- Sits inside a wheel of a pipe rotator, between its two ball bearings and a removable axle pin.
- Datum: the wheel's middle plane.
- Bearings: bore 30 mm, from 17 to 30 on each side. The wheel's bore between them is 49 mm.
- Pin: 24.95 mm, pushed through by hand.
- Frame plates: faces at ±35.
- Wheel and bearings must stay together when the pin is out.
- Load: 7 kN radially. Up to 2.6 kN of end thrust must reach the frame plate without relying on a press fit.
- The wheel may shift about 1 mm each way, no more, or its tyre leaves the drive roller.
- A worn bearing must be easy to drive out.
- Yearly need: 600.

A round piece with a through bore: I turn it from S235 tube and ream it to 25 mm for the pin.

It is 68.5 mm long in the 70 mm gap, so it can move 0.75 each way. A groove near each end, 28.6 mm across and 1.6 wide, takes a standard 30 mm retaining ring just outboard of the bearing, with 0.2 mm of play. Together that lets the wheel shift 0.95 mm. The rings keep the wheel whole without its pin.

End thrust goes from the bearing into its ring, and through the sleeve's end into the plate. The chamfered end has 129 mm² of face, so 2.6 kN gives 20 MPa.

The seats are 29.98 mm. Between the bearings the sleeve swells to 36 mm over 33 mm of length, 0.5 clear of each inner ring. In normal use this belly touches nothing; with one ring off and the sleeve tapped from that end, it pushes the far bearing out.

CAD program (build123d, mm):

```python
"""Bearing sleeve."""

from build123d import *

UPRIGHT_GAP = 70
LEAD_IN = 0.5
HUB_L = 60
WHEEL_BEARING = (30, 55, 13)  # 6006-2RS C3, 8.3 kN static: bore, outside, width
SEAT_GAP = HUB_L - 2 * WHEEL_BEARING[2]
SIDE_PLAY, RING_PLAY, BELLY_PLAY = 1.5, 0.2, 0.5
SLEEVE_D, SLEEVE_L = WHEEL_BEARING[0] - 0.02, UPRIGHT_GAP - SIDE_PLAY
BELLY_D, BELLY_L = 36, SEAT_GAP - 2 * BELLY_PLAY
SLEEVE_GROOVE_D, SLEEVE_GROOVE_W, SLEEVE_RING_T = 28.6, 1.6, 1.5  # DIN 471 30 x 1.5
SLEEVE_RING_AT = HUB_L / 2 + RING_PLAY
SLEEVE_GROOVE_END = SLEEVE_RING_AT + SLEEVE_RING_T
PIN_HOLE = 25


def half_section(*corners):
    """Half the section of a round piece, as (radius, z) corners."""
    with BuildSketch(Plane.XZ) as section:
        with BuildLine():
            Polyline(*corners, close=True)
        make_face()
    return section.sketch


def stepped(start, *steps):
    """Half the section of a shaft or bore that begins at z = start, as (diameter, end z) steps."""
    corners, z = [(0, start)], start
    for diameter, end in steps:
        corners += [(diameter / 2, z), (diameter / 2, end)]
        z = end
    return half_section(*corners, (0, z))


def circles(part, diameter):
    return part.edges().filter_by(GeomType.CIRCLE).filter_by(lambda edge: abs(2 * edge.radius - diameter) < 0.001)


with BuildPart() as sleeve:
    revolve(stepped(-SLEEVE_L / 2, (SLEEVE_D, -BELLY_L / 2), (BELLY_D, BELLY_L / 2), (SLEEVE_D, SLEEVE_L / 2)), Axis.Z)
    Hole(PIN_HOLE / 2)
    ends = sleeve.edges().filter_by(GeomType.CIRCLE).group_by(Axis.Z)
    chamfer(ends[0] + ends[-1] + circles(sleeve, BELLY_D), LEAD_IN)
    with BuildSketch(Plane.XZ):
        with Locations(*((SLEEVE_D / 2, side * (SLEEVE_GROOVE_END - SLEEVE_GROOVE_W / 2)) for side in (-1, 1))):
            Rectangle(SLEEVE_D - SLEEVE_GROOVE_D, SLEEVE_GROOVE_W)
    revolve(axis=Axis.Z, mode=Mode.SUBTRACT)

result = sleeve.part
```
